Keep a servo motor's winding ends from touching its aluminium housing. The housing has a blind bore, Ø50. From its floor, the stator's core begins at 9 mm and ends at 54 mm; the next metal behind it, a shield, is at 64 mm. The wound ends stand out 6 mm in front of the core and 5 mm behind, with an outside diameter of 45 mm. They carry 230 V and may reach 120 °C. The front piece should also fix how far the stator is pushed in, since nothing else stops it. One shape for both ends, please. Everything in that bore is bonded. A robot has three motors, so 360 a year.

The piece needs insulation, heat resistance and enough stiffness to be a stop. Phenolic laminate has all three at 120 °C, where many thermoplastics creep under a pressed stator. It is sold as tube, so each sleeve is a short turning job.

The length is 9 mm, exactly the distance from the bore's floor to the core, so the front sleeve sets the stator's depth. The same length behind the core ends at 63 mm, 1 mm short of the shield, and so can't keep the shield from seating.

The outside is 49.9 mm, which leaves 0.1 mm on the diameter for adhesive. The bore is 46 mm. That gives a wall of almost 2 mm between winding and housing, and about 0.5 mm of air round the wound ends, so they aren't scraped as the stator goes in. Small chamfers on the outer edges lead it into the bore.

The part in FreeCAD (millimetres):

```python
"""Winding sleeve. It insulates the end turns from the housing; the front one is also the stator's stop."""

import FreeCAD as App
import Part
from FreeCAD import Vector

BOND = 0.1
STATOR_D = 50
SLEEVE_BORE = 46
SLEEVE_L = 9

outside = STATOR_D - BOND
bore = SLEEVE_BORE
length = SLEEVE_L
edge = 0.3

piece = Part.makeCylinder(outside / 2, length)
rims = [e for e in piece.Edges if isinstance(e.Curve, Part.Circle)]
piece = piece.makeChamfer(edge, rims)
piece = piece.cut(Part.makeCylinder(bore / 2, length + 2, Vector(0, 0, -1)))

result = piece
Part.show(result)
```
